As a walker rolls forward over a prosthetic foot, the ankle part leans onto a pad ahead of its pivot. Distances run forward from the pivot along the pad's seat.

- Seat: flat from 20 to 49.5 mm, 30 mm wide; its plane passes 7 mm below the pivot.
- Two holes in the seat, 31 mm from the pivot and 14 mm apart across the foot, each 6 mm in diameter and 8 mm deep.
- Pressing face: parallel to the seat at rest, 13 mm above it.
- Load at push-off: 140 N m about the pivot.
- At heel contact the pressing face swings 12° away, and the pad must neither fall out nor turn.
- There must be no free play at rest.

Fifty pads a year are needed. A worn one is changed by hand.

A pad from 23 to 49 mm fills most of the seat and centres the load 36 mm from the pivot: 140 / 0.036 = 3.9 kN. At 26 by 29 mm, with its front corners cut off, it bears about 5.3 MPa. That calls for firm rubber, about 90 Shore A.

It is 13.3 mm thick in a 13 mm space, so it starts 0.3 mm squeezed and there is no play.

Two moulded pegs of 6.4 mm grip the 6 mm holes and keep it from turning. They are 7 mm long. At 12° the gap above them opens to (6 + 31 × sin 12°) / cos 12° − 6.3 = 6.4 mm, so even a loose pad can't climb out. Their tips taper to start by hand. The mould parts along the pegs, and no glue is needed.

The model, in CadQuery:

```python
"""Mid-stance pad. The origin lies on the seat, midway between its two holes and 31 mm ahead of the pivot; x runs to the rear, and z up, square to the seat."""

import cadquery as cq

PAD_SQUEEZE = 0.3
PAD_LOW = -7
PAD_HIGH = 6
PAD_FROM = 23
PAD_TO = 49
PAD_WIDTH = 29
PAD_PEG_AT = 31
PEG_D = 6
PEG_L = 7
PEG_Y = 7
RUBBER_GRIP = 0.4  # interference of the pegs, on the diameter


def pegs():
    """The two pegs under the pad, with tapered tips."""
    r = (PEG_D + RUBBER_GRIP) / 2
    peg = (
        cq.Workplane("XZ")
        .polyline([(0, 0), (r, 0), (r, 2 - PEG_L), (r - 0.8, -PEG_L), (0, -PEG_L)])
        .close()
        .revolve(360, (0, 0), (0, 1))
    )
    return [peg.translate((0, y, 0)) for y in (-PEG_Y, PEG_Y)]


front, rear = PAD_PEG_AT - PAD_TO, PAD_PEG_AT - PAD_FROM
half = PAD_WIDTH / 2
part = (
    cq.Workplane("XY")
    .polyline([
        (rear, half), (front + 5, half), (front, half - 5),
        (front, 5 - half), (front + 5, -half), (rear, -half),
    ])
    .close()
    .extrude(PAD_HIGH - PAD_LOW + PAD_SQUEEZE)
)
part = part.edges("|Z").edges(">X").fillet(2)
part = part.edges("|Z").filter(lambda e: e.Center().x < 0).fillet(4)
for peg in pegs():
    part = part.union(peg)

result = part
```
